The front wheel of a rubber track is moved to and fro to tension the belt, then clamped. This axle carries that wheel on a 15 mm steel arm plate.

Distances run outward from the plate's inner face:
- Plate: a level slot 25.3 mm high and 67 mm long, with rounded ends. The axle must travel 35 mm in it and not turn.
- An M8 tension screw runs along the slot at 7.5 mm and moves the axle both ways.
- A loose collar fills 15 to 55 mm.
- Two bearings, bore 25 mm, with a spacer between them, fill 55 to 175 mm.
- A 4 mm washer and an M16 lock nut 19.6 mm high follow, tightened to 70 N m. The nut must clamp the whole stack to the plate.
- The hull is 7 mm behind the plate.

Load: 3.3 kN along the slot, acting at 115 mm. Wet and muddy; 200 a year.

The load bends the axle most where its 25 mm bearing seat begins, 14 mm from the datum: 3.3 kN × 101 mm = 333 N m, or 217 MPa. S355 would have little left for knocks and the notch at the step, so the axle is turned from tempered 42CrMo4.

Behind the plate is a head 42 mm in diameter and 4 mm thick, which leaves 3 mm to the hull. The neck in the slot is 32 mm round, with two flats milled 25 mm apart, so it slides but can't turn. It is 14 mm long, 1 mm less than the plate, so the nut squeezes the plate and not the neck.

At 70 N m the nut pulls about 22 kN. Two faces at a friction of 0.15 then hold 6.6 kN, twice the load. The M8 thread goes straight across the neck, between the flats. The seat stops 2 mm short of the outer bearing's face, so the washer presses on the bearing. An M16 end 29 mm long takes washer and nut.

The model, in OpenSCAD:

```openscad
// Idler axle. Its head lies behind the arm plate, and its neck's flats slide in the plate's slot.

$fn = 96;

AXLE_THREAD = 16;
PULL_THREAD = 8;
LEAD_IN = 0.5;  // chamfer on turned edges
TUB_X = 248;
TRACK_X = 370;
WHEEL_W = 120;
WHEEL_X = TRACK_X - WHEEL_W / 2;
SMALL_BEARING = [25, 47, 12];
ARM_T = 15;
PIVOT_X = TUB_X + 4;
BUSH_FLANGE_T = 2;
THRUST_T = 1;
ARM_X = PIVOT_X + THRUST_T + BUSH_FLANGE_T;
AXLE_END_L = 29;
NECK_D = 32;
NECK_FLATS = 25;
COLLAR_D = 42;
AXLE_HEAD_T = 4;
NECK_L = ARM_T - 1;

SHOULDER_Z = WHEEL_X + WHEEL_W - 2 - ARM_X;  // where the thread begins
END_Z = SHOULDER_Z + AXLE_END_L;
eps = 0.01;

// The corners at the top of a step, from its side to its chamfered end.
function step_end(d, z) = [[d / 2, z - LEAD_IN], [d / 2 - LEAD_IN, z]];

module half_section() {
    polygon(concat(
        [
            [0, -AXLE_HEAD_T],
            [COLLAR_D / 2 - LEAD_IN, -AXLE_HEAD_T],
            [COLLAR_D / 2, -AXLE_HEAD_T + LEAD_IN]
        ],
        step_end(COLLAR_D, 0),
        [[NECK_D / 2, 0]],
        step_end(NECK_D, NECK_L),
        [[SMALL_BEARING[0] / 2, NECK_L]],
        step_end(SMALL_BEARING[0], SHOULDER_Z),
        [[AXLE_THREAD / 2, SHOULDER_Z]],
        step_end(AXLE_THREAD, END_Z),
        [[0, END_Z]]
    ));
}

difference() {
    rotate_extrude() half_section();

    // flats on the neck
    for (way = [-1, 1])
        translate([-NECK_D / 2, way * NECK_FLATS - NECK_FLATS / 2, 0])
            cube([NECK_D, NECK_FLATS, NECK_L + eps]);

    // pull thread, across the neck
    translate([0, 0, ARM_T / 2])
        rotate([0, 90, 0])
            cylinder(d = PULL_THREAD, h = 2 * NECK_D, center = true);
}
```
